In a sprung wheel arm of an underwater crawler, this part takes the foot of the coil spring and meets both travel stops. Measured aft from the wheel axle:

- It is welded between two arm plates, 42 apart. Its top is 26 below the axle.
- An upright post, fixed to the frame, passes through it at 42 aft when the arm hangs. The post's end is 12 mm across. An 18 mm shoulder above stops the arm's rise, and an 18 mm washer below stops its fall.
- The arm turns 9 degrees about a pivot 75 forward of the axle and 52 above it.
- Spring: 24.5 inside, 33.5 outside, round the post.
- The part may not reach beyond 58 aft, or it meets the idler.
- Load: 1500 N from the shoulder and the spring together.

As the arm rises, the post crosses the seat at a point that moves about 11 mm towards the axle. A round hole would jam, so the post runs in a slot 27 long and 13 wide, centred 6 mm nearer the axle than the post's first place. At full bump the post's forward side lies 24.4 aft of the axle at the seat's underside. A slot 25 long, centred 5 mm nearer the axle, would end at 24.5: the post would strike its end by 0.1 mm before the shoulder lands, and welding errors can add to that. This slot ends at 22.5, which leaves 1.9 mm there. The first arms should still be checked at that end.

The 13 mm width is also what makes the stops work: the post's end passes, while the shoulder and the washer, both 18, do not.

The seat runs from 18 to 57 aft. The spring's outer edge hangs over by less than 2 mm, which I accept to keep clear of the idler.

In 4 mm S355, half of 1500 N acting 13.5 mm from each weld gives about 100 MPa. It is laser cut, and painted with the arm.

The part in CadQuery (millimetres):

```python
"""Spring seat. The spring post runs through its slot.

x runs aft from the wheel axle; z = 0 is the plate's middle, 28 below the axle.
"""

import cadquery as cq

SHEET = 4  # thickness of the seat and of the arm plates
ARM_W = 50
ARM_SPAN = (18, 57)
SPRING_X = 42
POST_END = 12
ARM_SLOT = (SPRING_X - 6, POST_END + 15, POST_END + 1)  # middle, length, width

result = (
    cq.Workplane("XY")
    .center(sum(ARM_SPAN) / 2, 0)
    .rect(ARM_SPAN[1] - ARM_SPAN[0], ARM_W - 2 * SHEET)
    .center(ARM_SLOT[0] - sum(ARM_SPAN) / 2, 0)
    .slot2D(*ARM_SLOT[1:])
    .extrude(SHEET / 2, both=True)
)
```
